A rail cart has a distance sensor under each end of its deck, looking along the track. This part holds one sensor to the frame.

- The frame's end tube is steel, 25.4 mm wide, with a flat underside. That underside is the datum.
- The sensor has an M18 x 1 barrel, 55 mm of thread and a mass of 30 g. Its axis lies 19.65 mm below the datum, square to the tube.
- Two plastic nuts, 24 mm across flats and 4 mm thick, clamp it from both sides.
- It must keep its aim when a lead is tugged or a boot brushes it.
- Damp air and spray.
- 600 a year.

The sensor weighs next to nothing, so aim and nut seating decide the shape. A flat plate hung edge-up under the tube does it: laser-cut from 3.42 mm S235, welded along its straight 32 mm top edge and coated with the frame. No fold is needed, because the barrel runs square to the plate.

The lower end is a 16 mm radius about the hole. The nuts measure 27.7 mm across their corners, so they bear fully on the plate. At 19.65 mm below the tube, a nut's corner still clears the underside by 5.8 mm and can be turned.

The hole is 18.5 mm, which leaves 0.25 mm a side for the coat. The ring round it is 6.75 mm wide.

The part in FreeCAD (millimetres):

```python
"""Sensor tab, drawn flat: the origin is the hole's centre, +y is up, and the tube's underside lies at y = 19.65."""

import math
import FreeCAD as App
import Part
from FreeCAD import Vector

SHEET = 1.9
HEAVY = 3.42
DECK_Z = 264
TUBE_H = 44.45
EDGE_H = TUBE_H + SHEET
FRAME_BOTTOM = DECK_Z - EDGE_H
SENSOR_Z = 198
SENSOR_TAB = 32
SENSOR_HOLE = 18.5


def polar(radius, angle, centre=(0, 0)):
    return (centre[0] + radius * math.cos(math.radians(angle)), centre[1] + radius * math.sin(math.radians(angle)))


top = SENSOR_TAB
tip = SENSOR_TAB
drop = FRAME_BOTTOM - SENSOR_Z
hole = SENSOR_HOLE
t = HEAVY

lean = math.degrees(math.atan2(drop, top / 2) - math.acos(tip / 2 / math.hypot(drop, top / 2)))
x, y = polar(tip / 2, lean)
sides = Part.makePolygon([Vector(x, y, 0), Vector(top / 2, drop, 0), Vector(-top / 2, drop, 0), Vector(-x, y, 0)])
arc = Part.Arc(Vector(-x, y, 0), Vector(0, -tip / 2, 0), Vector(x, y, 0)).toShape()
outline = Part.Wire(sides.Edges + [arc])
tab = Part.Face(outline).extrude(Vector(0, 0, t))
tab = tab.cut(Part.makeCylinder(hole / 2, t + 2, Vector(0, 0, -1)))

result = tab
Part.show(result)
```
